A hose of 8 mm and a cable of 6 mm enter a robot's wrist along its tilt axis and must leave it along the tool axis, at right angles. A hollow shaft spins round them on the way. This part keeps them off it.

All positions lie along the tilt axis, from the wrist centre:
- Its seat is a bore of 18.1 mm from −55 to −38 mm, in parts that tilt with the tool.
- The seat is open behind: at −55.3 mm the end of another shaft spins there, at up to 3,000 rpm.
- The spinning shaft has a 20 mm bore from +27 to +96 mm and runs at 3,200 rpm.
- A fixed guard with a 22 mm hole starts at +98 mm; the lines come in there.
- The lines turn off toward the tool near the wrist centre. The next tube, on the tool axis, starts 26 mm from it.
- The lines slide a little as the wrist tilts. Gear grease is near.

Needed: 60 a year.

Between two lines that take 14 mm side by side and a shaft with a 20 mm bore there is room for only a thin tube. Drawn stainless tube of 18 × 1 mm fits: 16 mm inside for the lines, and 1 mm clear of the shaft all round. It stays stiff at that wall and does not mind the grease.

It is sawn to 151 mm. One end is glued into the seat from −54 mm on; the other ends at +97 mm, 1 mm past the shaft, so that the lines never touch the shaft's edge. The glued end must go no deeper, for the other shaft spins 1.3 mm behind it.

The seat's play of 0.1 mm over 16 mm of length would let the tube lean by 0.9 mm at the shaft's far end, and leave only 0.1 mm there. So three strips of 0.9 mm shim centre it in the shaft's mouth until the glue has set, and are then drawn out.

A window from −8 to +20 mm opens the side toward the tool. It is milled to 2 mm short of the tube's middle, so over half of the ring remains and ties both ends together. All edges are polished, because hose and cable rub on them at every tilt.

CAD program (FreeCAD, mm):

```python
"""Cross sleeve. Stands in its seat and keeps hose and cable off the spinning shaft; they leave by the window.
z = 0 is the glued end, 54 mm before the wrist centre, and +x points to the tool."""

import FreeCAD as App
import Part
from FreeCAD import Vector


def tube(inner, outer, z0, z1):
    base = Vector(0, 0, z0)
    return Part.makeCylinder(outer / 2, z1 - z0, base).cut(Part.makeCylinder(inner / 2, z1 - z0, base))


def block(x0, x1, y0, y1, z0, z1):
    return Part.makeBox(x1 - x0, y1 - y0, z1 - z0, Vector(x0, y0, z0))


WRIST_SLEEVE = 18
CROSS_END = 96
CROSS_WINDOW = (46, 28, 2)  # in the cross sleeve: start, length, floor
J5_OUT = 45

start, length, floor = CROSS_WINDOW
sleeve = tube(WRIST_SLEEVE - 2, WRIST_SLEEVE, 0, J5_OUT + 9 + CROSS_END + 1)
sleeve = sleeve.cut(block(floor, WRIST_SLEEVE, -WRIST_SLEEVE, WRIST_SLEEVE, start, start + length))

result = sleeve
Part.show(result)
```
